In each fork of a pallet truck, a rocker made of two mirrored plates presses a two-wheeled bogie to the floor. This is the left plate. Its outer plane is the datum for depth, the pivot's axis for the rest.

- Pivot: 25 mm pin, in a bush 28 mm outside and 25 long; 19.4 kN.
- Rod pin: 20 f7, so 19.959 to 19.98 mm, 38 mm from the pivot; 18.5 kN. It must sit fast in the plate. The rod's eye begins 25.9 mm deep.
- Bogie pin: 20 mm, in a bush 23 mm outside and 15 long, 125 mm from the pivot and 103° round from the rod pin; 5.7 kN. The bogie's side begins 16.4 mm deep, and sweeps 78 mm round this pin.

The rocker swings through 68°. Pallets rest 57 mm above the pivot; the floor comes to 28 mm below it. Grit is normal. 600 a year.

Two neighbours leave different depths, so the plate has two thicknesses. Round pivot and rod pin it is 25.4 mm, 0.5 short of the rod's eye and just enough for the 25 mm bush. Toward the bogie it is milled to 15.88, again 0.5 clear. The milled area begins 82 mm from the bogie pin, 4 beyond the bogie's sweep.

S355 is laser-cut at full thickness. Then arm and three seats are machined in one holding, which keeps the pins parallel.

The outline wraps the three bosses in straight tangents; a fourth arc, set 5 mm off the pivot, thickens the wall on the heel side, where the pin presses. The rod pin's boss has a radius of 16.5 mm, so at its highest it is 54.5 above the pivot, 2.5 under the pallets. The pivot's boss, 20 mm, clears the floor by 8.

The rod pin's hole is 19.95 mm and grips the largest pin by 0.03, but the smallest by only 0.009. So 19.95 is its upper limit and 19.937 its lower, which gives a grip of 0.009 to 0.043. The others are 28 and 23 mm for the bushes. Pressure is 31 MPa in the pivot's bush and 19 in the bogie's. All seats have 0.5 mm lead-ins.

CAD program (build123d, mm):

```python
"""Left rocker plate."""

import math
from functools import cache
from build123d import *

T16 = 15.88
T25 = 25.4
LEAD = 0.5  # lead-in chamfer of a seat
PIVOT, ROCKER, ROCKER_ARM, ROCKER_ANGLE = (-1675, 83), 125, 38, 96  # 37 kN in each rod as the rated load is picked up
ROCKER_HEEL, ROCKER_RELIEF = (5, 30), 82  # offset and angle of the wall that backs the pivot; room for the bogie, from its pin
WHEEL_D = 85
PIN = 25
SMALL_PIN = 20
PIN_SEAT = 0.05
BUSH_WALL = 1.5


def polar(radius, angle, about=(0, 0)):
    return about[0] + radius * math.cos(math.radians(angle)), about[1] + radius * math.sin(math.radians(angle))


AXLE = (PIVOT[0] - math.sqrt(ROCKER**2 - (PIVOT[1] - WHEEL_D / 2) ** 2), WHEEL_D / 2)
ROCKER_EYE = polar(ROCKER_ARM, ROCKER_ANGLE, PIVOT)


def lever(*eyes):
    """The outline round eyes (u, v, radius), listed anticlockwise."""
    spans = []
    for (u, v, r), (p, q, s) in zip(eyes, eyes[1:] + eyes[:1]):
        way = math.degrees(math.atan2(q - v, p - u) - math.acos((r - s) / math.hypot(p - u, q - v)))
        spans.append((polar(r, way, (u, v)), polar(s, way, (p, q))))
    with BuildSketch() as sketch:
        with BuildLine():
            for span, following in zip(spans, spans[1:] + spans[:1]):
                flank = Line(*span)
                TangentArc(span[1], following[0], tangent=flank % 1)
        make_face()
    return sketch.sketch


def aim(point, way, across=None):
    """A place at point whose z runs along way."""
    return Plane(point, x_dir=across or ((0, 1, 0) if abs(way[0]) > 0.9 else (1, 0, 0)), z_dir=way).location


def drill(points, way, diameter, depth, tip=True):
    """Holes in the open part that enter at points and run along way; depth is that of the full diameter."""
    with Locations(*[aim(p, way) for p in points]):
        Cylinder(diameter / 2, depth, align=UP, mode=Mode.SUBTRACT)
        if tip:
            with Locations((0, 0, depth)):
                Cone(diameter / 2, 0, 0.3 * diameter, align=UP, mode=Mode.SUBTRACT)


def lead_in(points, way, diameter, size=LEAD):
    """Chamfers in the open part, at the mouths of holes that enter at points."""
    with Locations(*[aim(p, way) for p in points]):
        Cone(diameter / 2 + size, diameter / 2, size, align=UP, mode=Mode.SUBTRACT)


UP = (Align.CENTER, Align.CENTER, Align.MIN)
X = (1, 0, 0)
NX = (-1, 0, 0)


def seats(points, diameter, thickness=T25):
    """Bores through the open lever plate, chamfered on both faces."""
    drill([(0, *p) for p in points], X, diameter, thickness, tip=False)
    for x, way in ((0, X), (thickness, NX)):
        lead_in([(x, *p) for p in points], way, diameter)


ROCKER_SEATS = [(PIVOT, PIN + 2 * BUSH_WALL, T25), (ROCKER_EYE, SMALL_PIN - PIN_SEAT, T25), (AXLE, SMALL_PIN + 2 * BUSH_WALL, T16)]  # place, bore and length


@cache
def make_left_rocker_plate():
    """Its outer face is x = 0. It is drawn at its place in the truck, forks raised 55 mm, so the pivot's axis is at y = -1675, z = 83.
    The hub keeps the plate's thickness; the arm is milled down for the bogie."""
    with BuildPart() as part:
        with BuildSketch(Plane.YZ):
            add(lever((*PIVOT, 20), (*polar(*ROCKER_HEEL, PIVOT), 20), (*ROCKER_EYE, 16.5), (*AXLE, 20)))
        extrude(amount=T25)
        with Locations((T16, *AXLE)):
            Box(T25, 2 * ROCKER_RELIEF, 2 * ROCKER, align=(Align.MIN, Align.CENTER, Align.CENTER), mode=Mode.SUBTRACT)
        for point, diameter, length in ROCKER_SEATS:
            seats([point], diameter, length)
    return part.part


result = make_left_rocker_plate()
```
